This block carries a belt-driven tool spindle on a machine slide. Lengths run from the front cap's seating face towards the tail.

- Slide: four M10 bolts from above, 82 mm across, at 31.5 and 141.5 mm; axis 49 mm above the slide.
- Front bearings: 62 mm outer rings in a stack from 6 to 60 mm, stopped at its tail end. Only the ring faces outside 54 mm diameter may be touched.
- Rear bearings: 55 mm rings from 130 to 158.5 mm, free to slide.
- The assembled rotor enters from the front.
- Caps: front flange 88 mm, four M5 screws on a 74 mm circle; rear flange 80 mm at 164 mm, four M5 on 67 mm. Screws sit at 45 degrees to the vertical.
- Loads: 1,070 N radial at the front, 970 N at the rear, 1,500 N thrust towards the tail.
- Room: 115 mm wide, 110 mm high.
- Coolant splash; 30 degrees rise.
- 1,500 a year.

The bearings must stay in line and keep their fits when warm. Grey iron expands much like bearing steel, and sand casting suits 1,500 a year. The mould parts at the axis, with 1 degree of draft each way.

Front entry fixes the bore order: 62.01 mm, a 56 mm step that the rear rings pass, then 55.02 mm so that they slide. The step takes the thrust at about 1,500 / 460 = 3.3 N/mm². A 63 mm undercut lets the grinding wheel finish its face.

Between the seats a cored 78 mm chamber saves iron and grinding, and leaves 8.5 mm side walls. Four columns widen the 95 mm body to 103 mm round the bolts. The bolt holes stay 4.5 mm from the front seat, but the counterbores leave only 2 mm outside them, and 1.5 mm at their chamfered mouths. The base, top, ends and column sides are milled.

The model, in build123d:

```python
"""Housing. The origin is on the spindle's axis, 86.5 behind the front cap's seating face; X runs to the tail, Z up.

BOSS_AT and the places after it count from the spindle's nose, 34 before that face.
"""

from math import radians, tan
from build123d import *

EDGE = 0.5
BIG_EDGE = 1
CENTRE = 49  # axis above the base
HEIGHT, BODY_L, BODY_W, BEVEL = 97, 155, 95, 10
WIDTH, COLUMN_L = 103, 29  # over the four bolt columns
BOSS_D, BOSS_L = 88, 9
BOLTS_X, BOLTS_Y, BOLT_HOLE, BOLT_SINK, BOLT_SINK_H = 110, 82, 11, 17, 11  # for ISO 4762 M10, tightened to 25 N m
DRAFT, CAST_R, STOCK = 1, 3, 2.5  # the casting parts at the axis
CHAMBER_D, CHAMBER_R, STEP_D, STEP_L = 78, 6, 56, 6  # cored room between the seats, and the step before it, which the rear bearings pass
UNDERCUT_D, UNDERCUT_W = 63, 2  # at the ground shoulder of the front seat
FRONT_OD = 62
FRONT_B = 14
REAR_OD = 55
FRONT_BORE = FRONT_OD + 0.01
REAR_BORE = REAR_OD + 0.02  # G6: the rings still slide when the four bolts close it by 0.007
LEAD_IN = 60
SPACER_L = 6
TUBE_L = 70
CAP_L = 17
SPIGOT_L = 6
SCREWS = 4
FRONT_CIRCLE = 74
REAR_CIRCLE = 67
SCREW_D = 5
SCREW_PITCH = 0.8
TAP_DEEP, TAP_DRILL_DEEP = 12, 15
NOSE_OUT = 17
BOSS_AT = NOSE_OUT + CAP_L
MIDDLE_AT = BOSS_AT + BOSS_L + BODY_L / 2
BACK_AT = MIDDLE_AT + BODY_L / 2
PAIR_AT = BOSS_AT + SPIGOT_L
SPACER_AT = PAIR_AT + FRONT_B
FITTED_AT = SPACER_AT + SPACER_L + FRONT_B
THIRD_AT = FITTED_AT + SPACER_L
TUBE_AT = THIRD_AT + FRONT_B
REAR_AT = TUBE_AT + TUBE_L
CHAMBER_FROM, CHAMBER_TO = TUBE_AT + STEP_L, REAR_AT - STEP_L / 2
UP = (Align.CENTER, Align.CENTER, Align.MIN)
POINT = tan(radians(31)) / 2  # height of a drill's point to its diameter


def turned(outline):
    """Revolves (diameter, z) corners about Z."""
    with BuildPart() as part:
        with BuildSketch(Plane.XZ):
            Polygon(*[(d / 2, z) for d, z in outline], align=None)
        revolve(axis=Axis.Z)
    return part.part


def tapped(d, pitch, deep, drilled):
    """A blind tapped hole under z = 0."""
    core = d - pitch
    return turned([(0, 0), (d, 0), (d, -deep), (core, -deep), (core, -drilled), (0, -drilled - POINT * core)])


def drafted(half, low, high):
    """Corners of a section that is widest at the parting."""
    side = [(half - abs(z) * tan(radians(DRAFT)), z) for z in (low, 0, high)]
    return side + [(-u, z) for u, z in reversed(side)]


def screw_places(circle):
    return PolarLocations(circle / 2, SCREWS, 45)


CAST_LOW, CAST_HIGH = -CENTRE - STOCK, HEIGHT - CENTRE + STOCK
BORE_LEAD = EDGE / tan(radians(LEAD_IN / 2))
HOUSING_BORE = [(0, BOSS_AT), (FRONT_BORE + 2 * EDGE, BOSS_AT), (FRONT_BORE, BOSS_AT + BORE_LEAD), (FRONT_BORE, TUBE_AT - UNDERCUT_W),
                (UNDERCUT_D, TUBE_AT - UNDERCUT_W), (UNDERCUT_D, TUBE_AT), (STEP_D, TUBE_AT), (STEP_D, CHAMBER_TO), (REAR_BORE, CHAMBER_TO + BORE_LEAD),
                (REAR_BORE, BACK_AT - BORE_LEAD), (REAR_BORE + 2 * EDGE, BACK_AT), (0, BACK_AT)]


def make_block():
    """Body and bolt columns as cast, still overlong and overwide; the spindle's axis is X."""
    wall = drafted(BODY_W / 2, BEVEL - CENTRE, HEIGHT - CENTRE - BEVEL)[:3]
    side = [(wall[0][0] - BEVEL - STOCK, CAST_LOW), *wall, (wall[2][0] - BEVEL - STOCK, CAST_HIGH)]
    with BuildPart() as block:
        with BuildSketch(Plane.YZ):
            Polygon(*side, *[(-y, z) for y, z in reversed(side)], align=None)
        extrude(amount=BODY_L, both=True)
        with BuildSketch(Plane.XZ), GridLocations(BOLTS_X, 0, 2, 1):
            Polygon(*drafted(COLUMN_L / 2, CAST_LOW, CAST_HIGH), align=None)
        extrude(amount=WIDTH, both=True)
        upright = block.edges().filter_by(lambda edge: abs(edge.tangent_at().Z) > 0.5)
        fillet(upright.filter_by_position(Axis.Y, -BODY_W / 2, BODY_W / 2).filter_by_position(Axis.X, -BODY_L / 2, BODY_L / 2), CAST_R)
    return block.part


def make_chamber():
    with BuildPart() as room:
        with BuildSketch(Plane.YZ.offset(CHAMBER_FROM - MIDDLE_AT)):
            Circle(CHAMBER_D / 2)
        extrude(amount=CHAMBER_TO - CHAMBER_FROM)
        fillet(room.edges().filter_by(GeomType.CIRCLE), CHAMBER_R)
    return room.part


front = Plane((BOSS_AT - MIDDLE_AT, 0, 0), x_dir=(0, 1, 0), z_dir=(-1, 0, 0))
back = Plane.YZ.offset(BODY_L / 2)
with BuildPart() as housing:
    add(make_block())
    with Locations((0, 0, -CENTRE)):  # base, top, ends and column sides are milled
        Box(BODY_L, WIDTH, HEIGHT, align=UP, mode=Mode.INTERSECT)
    with BuildSketch(front):
        Circle(BOSS_D / 2)
    extrude(amount=-BOSS_L)
    add(make_chamber(), mode=Mode.SUBTRACT)
    with Locations(Plane.YZ.offset(-MIDDLE_AT)):  # both bearing seats, in line
        add(turned(HOUSING_BORE), mode=Mode.SUBTRACT)
    for face, circle in ((front, FRONT_CIRCLE), (back, REAR_CIRCLE)):
        with Locations(face), screw_places(circle):
            add(tapped(SCREW_D, SCREW_PITCH, TAP_DEEP, TAP_DRILL_DEEP), mode=Mode.SUBTRACT)
    with Locations((0, 0, HEIGHT - CENTRE)), GridLocations(BOLTS_X, BOLTS_Y, 2, 2):
        CounterBoreHole(BOLT_HOLE / 2, BOLT_SINK / 2, BOLT_SINK_H)
        CounterSinkHole(BOLT_SINK / 2, BOLT_SINK / 2 + EDGE, BIG_EDGE, 90)

result = housing.part
```
